When a metal-cased power supply slides into its bay, its lid has to touch the bay's roof and earth the case before any other contact is made. This contact sits on the 1 mm steel lid, on a bridge 8 mm long between two slots, each 4.8 mm wide and 1.8 mm long in the sliding direction; the roof passes 0.6 to 1.1 mm above the lid and meets the contact from one end. It should go on by hand from above without tools or solder, stay on through repeated insertions, and add hardly any drag. Each unit has two, so 400,000 are needed a year.

The gap varies by 0.5 mm, so the contact has to be a spring that still touches at 1.1 mm. I use an arch 1.5 mm high over the bridge, which is squeezed by 0.4 to 0.9 mm. Its sides rise at 25° and its crown is rounded, so the roof's edge rides up without catching.

It is phosphor bronze strip, 0.06 mm thick and 4.4 mm wide, blanked and then formed on a multi-slide. As a beam on the 8 mm bridge it presses with less than 1 N. At the tightest gap the stress is 6 x 110,000 x 0.9 x 0.06 / 64 = 560 MPa, near the yield of hard bronze, so it may take a small set; that is to be tested.

The legs drop through the slots and turn in 0.35 mm under the bridge's ends, so they snap on. Their tips flare outward again to guide them in.

The part in FreeCAD (millimetres):

```python
"""Earthing clip. An arch over the bridge between two slots of the cover, with legs that snap under it. The cover's top is z = 0."""

import math
import FreeCAD as App
import Part
from FreeCAD import Vector

T = 1.0  # the cover's sheet
CLIP_T = 0.06
CLIP_W = 4.4
CLIP_SLOPE = 25
CLIP_CROWN = 4
CLIP_R = 0.3
CLIP_BRIDGE = 8
CLIP_BARB = 0.4


def strip(start, end, points, t, r):
    """Sheet bent along a middle line in YZ, with a list of inside radii, extruded along x from start to end."""
    points = [Vector(start, y, z) for y, z in points]
    bends = []
    for last, corner, after, radius in zip(points, points[1:], points[2:], r):
        into, out = (corner - last).normalize(), (after - corner).normalize()
        half = into.getAngle(out) / 2
        middle = radius + t / 2
        setback = middle * math.tan(half)
        centre = corner + (out - into).normalize() * (middle / math.cos(half))
        spokes = [(p - centre).normalize() for p in (corner - into * setback, corner, corner + out * setback)]
        turn = math.copysign(1, into.cross(out).x)  # 1 for a bend to the left
        bends.append((centre, spokes, middle, turn))

    def across(a, b):
        """Half the sheet's thickness, to the left of the way from a to b."""
        way = (b - a).normalize()
        return Vector(0, -way.z, way.y) * (t / 2)

    first, final = across(points[0], points[1]), across(points[-2], points[-1])
    left, right = points[0] + first, points[-1] - final
    tip, tail = points[-1] + final, points[0] - first

    outline = []
    at = left
    for centre, spokes, middle, turn in bends:
        a, b, c = [centre + s * (middle - turn * t / 2) for s in spokes]
        outline += [Part.makeLine(at, a), Part.Arc(a, b, c).toShape()]
        at = c
    outline += [Part.makeLine(at, tip), Part.makeLine(tip, right)]
    at = right
    for centre, spokes, middle, turn in reversed(bends):
        a, b, c = [centre + s * (middle + turn * t / 2) for s in reversed(spokes)]
        outline += [Part.makeLine(at, a), Part.Arc(a, b, c).toShape()]
        at = c
    outline += [Part.makeLine(at, tail), Part.makeLine(tail, left)]
    return Part.Face(Part.Wire(outline)).extrude(Vector(end - start, 0, 0))


slope, edge, m = math.radians(CLIP_SLOPE), CLIP_BRIDGE / 2, CLIP_T / 2
peak, shoulder = edge * math.tan(slope) + m / math.cos(slope), edge + 0.7
leg = [(shoulder, peak - shoulder * math.tan(slope)), (edge - CLIP_BARB, -T - 0.48), (edge + 0.4, -T - 1.9)]

result = strip(-CLIP_W / 2, CLIP_W / 2, [*[(-y, z) for y, z in leg[::-1]], (0, peak), *leg], CLIP_T, [CLIP_R, CLIP_R, CLIP_CROWN, CLIP_R, CLIP_R])
Part.show(result)
```
